A pool robot sucks dirt through a slot, 150 x 25 mm, in the flat underside of its chassis, 14 mm above the pool floor; a skirt round the slot must keep the suction close to the floor while the robot runs forward and backward at 0.2 m/s, yet let in pebbles of 8 mm and give way to stones and tile edges. With the slot's centre as datum, the 3 mm thick chassis floor has eight 4 mm holes for it at x ±30 and ±90 across the robot and y ±31 along it, and ribs ahead of it end at y -44. Inside, the filter basket leaves 6.5 mm free above that floor. It works in chlorinated water, 60,000 a year.

The skirt has to bend all day and still seal, so it is moulded in soft TPE as one ring, 220 x 76 mm. A 2 mm flange lies against the chassis. From its edge, lips hang to 4 mm above the pool floor, 1 mm thick at the flange and 0.8 mm at the tip.

Slits every 20 mm divide the front and rear lips into short flaps. A stone then folds one flap and not the whole edge.

Lips alone would push pebbles along, so I leave three gates in both the front and the rear: one 40 mm wide in the middle and a 20 mm one on each side. They are 10.5 mm high, enough for an 8 mm pebble. Being at both ends, they work in either direction.

Eight plugs with 5.6 mm heads are pulled through the 4 mm holes, so no screws are needed. The heads are soft enough to strip out of the mould. A bare tip would give nothing to pull: only its last 1.1 mm is thinner than the hole, so it would stop 1.9 mm short of the inside of the 3 mm floor. Each tip therefore runs on into a tail 12 mm long and 3 mm thick at its root, of which 10 mm stand out inside to be gripped. Once the head is through, the tail is cut off at the tip; what is left stands 3.4 mm above the floor, within the 6.5 mm under the basket.

The part in build123d (millimetres):

```python
"""Intake skirt, placed as in the robot: x runs across it, y to its rear, z up from the pool floor. The slot's centre is at x = 0, y = 156."""

import math
from build123d import *

DRAFT = 0.6  # degrees, on the lips and the flange's edge
WALL = 3  # wall of the chassis
FLOOR_Z = 14
INTAKE_Y = 156
SKIRT_LONG, SKIRT_WIDE, SKIRT_Z, SKIRT_LIP, LIP_PITCH = 220, 76, 4, 1, 20
GATES, GATE_Z = [(-60, -40), (-20, 20), (40, 60)], 10.5  # x from, to: no lip hangs there
SKIRT_PLUGS = [(x, INTAKE_Y + y) for x in (-90, -30, 30, 90) for y in (-31, 31)]
PLUG_HOLE = 4


def tan(degrees):
    return math.tan(math.radians(degrees))


def level(z, x=0, y=0):
    """The horizontal plane through a point."""
    return Plane(origin=(x, y, z), x_dir=(1, 0, 0), z_dir=(0, 0, 1))


def rect(x0, x1, y0, y1, radius=0):
    return [(x0, y0, radius), (x1, y0, radius), (x1, y1, radius), (x0, y1, radius)]


def outline(corners, inset=0.0):
    """A closed wire through corners (x, y) or (x, y, radius), moved inward by inset."""
    spots = [Vector(*c[:2]) for c in corners]
    turn = math.copysign(1, sum(a.cross(b).Z for a, b in zip(spots, spots[1:] + spots[:1])))
    bends = []
    for k, corner in enumerate(corners):
        come, go = (spots[k] - spots[k - 1]).normalized(), (spots[(k + 1) % len(spots)] - spots[k]).normalized()
        tip = spots[k] + Vector(0, 0, turn).cross(come + go) * (inset / (1 + come.dot(go)))
        radius = max(corner[2] - inset * math.copysign(1, turn * come.cross(go).Z), 0.3) if len(corner) > 2 and corner[2] else 0
        half = math.acos(max(-1, min(1, come.dot(go)))) / 2
        reach = radius * math.tan(half)
        bends.append([tip - come * reach, tip + (go - come).normalized() * radius * (1 / math.cos(half) - 1), tip + go * reach] if radius else [tip])
    edges = []
    for bend, following in zip(bends, bends[1:] + bends[:1]):
        edges += [Edge.make_three_point_arc(*bend)] if len(bend) > 1 else []
        edges.append(Edge.make_line(bend[-1], following[0]))
    return Wire(edges)


def tapered(wire_at, plane, height, draft=DRAFT):
    """The outline wire_at(inset) drawn from the plane over height; a positive draft narrows it on the way."""
    if not draft:
        return Solid.extrude(Face(plane * wire_at(0)), plane.z_dir * height)
    return Solid.make_loft([plane * wire_at(0), plane.offset(height) * wire_at(abs(height) * tan(draft))], ruled=True)


def prism(corners, plane, height, draft=DRAFT, inset=0.0):
    return tapered(lambda more: outline(corners, inset + more), plane, height, draft)


def turned(profile, plane=Plane.XY):
    """The profile (radius, height) revolved about the plane's normal."""
    return Solid.revolve(Face(plane * (Plane.XZ * outline(profile))), 360, Axis(plane.origin, plane.z_dir))


def cut(*tools):
    add(list(tools), mode=Mode.SUBTRACT)


def pull_plug(plane, wall=WALL):
    """A rubber plug that is pulled through a wall by its tail, drawn as moulded: the tail is cut off at wall + 3.4 once the head is through."""
    r = PLUG_HOLE / 2
    return turned([(0, -0.5), (r, -0.5), (r, wall), (r + 0.8, wall), (r + 0.8, wall + 0.6), (1.5, wall + 3.4), (1.4, wall + 15.4), (0, wall + 15.4)], plane)


edge = rect(-SKIRT_LONG / 2, SKIRT_LONG / 2, INTAKE_Y - SKIRT_WIDE / 2, INTAKE_Y + SKIRT_WIDE / 2, 4)
with BuildPart() as skirt:
    add(prism(edge, level(FLOOR_Z), SKIRT_Z - FLOOR_Z))
    cut(prism(edge, level(FLOOR_Z - 2), -10, -DRAFT, SKIRT_LIP), prism(edge, level(FLOOR_Z + 1), -5, 0, 13))
    cut(*(prism(rect(x - 0.6, x + 0.6, 0, 300), level(FLOOR_Z - 2), -10, 0) for x in range(-100, 101, LIP_PITCH)))  # slits: 0.3 N folds a lip over a stone
    cut(*(prism(rect(*gate, 0, 300), level(GATE_Z), -10, 0) for gate in GATES))  # the flow sweeps pebbles and twigs in through them, whichever way the robot runs
    add([pull_plug(level(FLOOR_Z, *at)) for at in SKIRT_PLUGS])

result = skirt.part
```
